- Belt-driven wheel on the input shaft of a hollow reducer, which rolls a robot's forearm.
- Shaft: 30 mm, 19 mm long from a shoulder, which is the datum. A 3 mm key, 10 mm long, is centred 6 mm from the shoulder.
- Belt: HTD 5M, 9 mm wide, its middle 13 mm from the shoulder. It comes from a 23-tooth motor pulley, 61.5 mm away.
- Needed reduction in the belt: 1.6.
- The reducer goes in with this part already on it, through a 70 mm bore. The belt is hung on afterwards, from the shaft's free end.
- Peak torque 1.8 N m; up to 3,670 rpm; dry, behind covers.
- Quantity: 300 a year.

A reduction of 1.6 from 23 teeth gives 37. The pull is small, 1.8 / 0.0294 = 61 N, so aluminium serves and keeps the fast shaft's inertia low. The blank is turned, the belt grooves are milled and the keyway is broached.

Only the reducer's side has a flange. The other end is open, because the belt must slide on after the reducer is in place. The flange is 63.7 mm across: it stands 1.3 mm above the belt's back and still passes the 70 mm bore.

The toothed face is 10 mm wide for the 9 mm belt. A hub 6.5 mm long rests on the shaft's shoulder and puts the belt in its plane. An M3 set screw in the hub presses on the key and stops the pulley from creeping off.

The part in FreeCAD (millimetres):

```python
"""J4 pulley."""

import math
import FreeCAD as App
import Part
from FreeCAD import Vector

LEAD_IN = 0.5
PLAY = 0.04
BELT_PITCH = 5
PITCH_LINE = 0.57
BELT_GROOVE = (2.16, 1.56, 7, 0.48)  # depth, root radius, lean of the flanks and tip radius of the 5M groove, JB/T 7512.2
J4_TEETH = 37
PULLEY_HUB = 6.5
PULLEY_RIM = 1.5
PULLEY_FACE = 10
HUB_KEY = 3
HUB_KEYWAY = 1.4
J4_SHAFT = 30  # size 20, hollow
X = Vector(1, 0, 0)
Z = Vector(0, 0, 1)


def polar(r, angle):
    return r * math.cos(math.radians(angle)), r * math.sin(math.radians(angle))


def pulley_r(teeth):
    return round(teeth * BELT_PITCH / 2 / math.pi - PITCH_LINE, 2)


def pulley_section(teeth, bore):
    r, hub, rim = pulley_r(teeth), bore / 2 + 6, PULLEY_HUB + PULLEY_RIM
    top = rim + PULLEY_FACE
    points = [(bore / 2, 0.3), (bore / 2 + 0.3, 0), (hub - LEAD_IN, 0), (hub, LEAD_IN), (hub, PULLEY_HUB),
              (r + 3, PULLEY_HUB), (r + 3, rim), (r, rim), (r, top), (bore / 2, top)]
    return Part.Face(Part.makePolygon([Vector(x, 0, z) for x, z in points + points[:1]]))


def set_screw_hole(d, bore, z):
    return Part.makeCylinder(d / 2, 8, Vector(bore / 2 + 6, 0, z), -X)


def keyway(bore, length):
    width = HUB_KEY + PLAY
    return Part.makeBox(bore / 2 + HUB_KEYWAY, width, length, Vector(0, -width / 2, 0))


PULLEY_LENGTH = PULLEY_HUB + PULLEY_FACE + 2 * PULLEY_RIM


def groove_side(teeth):
    """One side of a belt groove on the x axis: the two ends of its flank, and the middle and the end of its tip radius."""
    (depth, root, lean, tip), r = BELT_GROOVE, pulley_r(teeth)
    centre, along, across = Vector(r - depth + root, 0, 0), Vector(*polar(1, lean), 0), Vector(*polar(1, lean + 90), 0)
    start = centre + across * (root + tip)
    flank = math.sqrt((r - tip) ** 2 - start.dot(across) ** 2) - start.dot(along)
    foot = centre + across * root
    tip_centre = start + along * flank
    outward = Vector(tip_centre).normalize()
    middle = tip_centre + (outward - across).normalize() * tip
    return [foot, foot + along * flank, middle, outward * r]


def belt_groove(teeth):
    depth = BELT_GROOVE[0]
    side = groove_side(teeth)
    foot, top, middle, crest = side
    foot2, top2, middle2, crest2 = [Vector(p.x, -p.y, 0) for p in side]
    curves = [Part.LineSegment(foot, top),
              Part.Arc(top, middle, crest),
              Part.LineSegment(crest, crest + X),
              Part.LineSegment(crest + X, crest2 + X),
              Part.LineSegment(crest2 + X, crest2),
              Part.Arc(crest2, middle2, top2),
              Part.LineSegment(top2, foot2),
              Part.Arc(foot2, Vector(pulley_r(teeth) - depth, 0, 0), foot)]
    return Part.Face(Part.Wire([curve.toShape() for curve in curves]))


teeth = J4_TEETH
bore = J4_SHAFT

part = pulley_section(teeth, bore).revolve(Vector(0, 0, 0), Z, 360)
part = part.cut(keyway(bore, PULLEY_LENGTH))

groove = belt_groove(teeth)
groove.translate(Vector(0, 0, PULLEY_HUB + PULLEY_RIM))
groove = groove.extrude(Vector(0, 0, PULLEY_FACE))
part = part.cut([groove.rotated(Vector(0, 0, 0), Z, 360 * k / teeth) for k in range(teeth)])

part = part.cut(set_screw_hole(3, bore, PULLEY_HUB / 2))

result = part.removeSplitter()
Part.show(result)
```
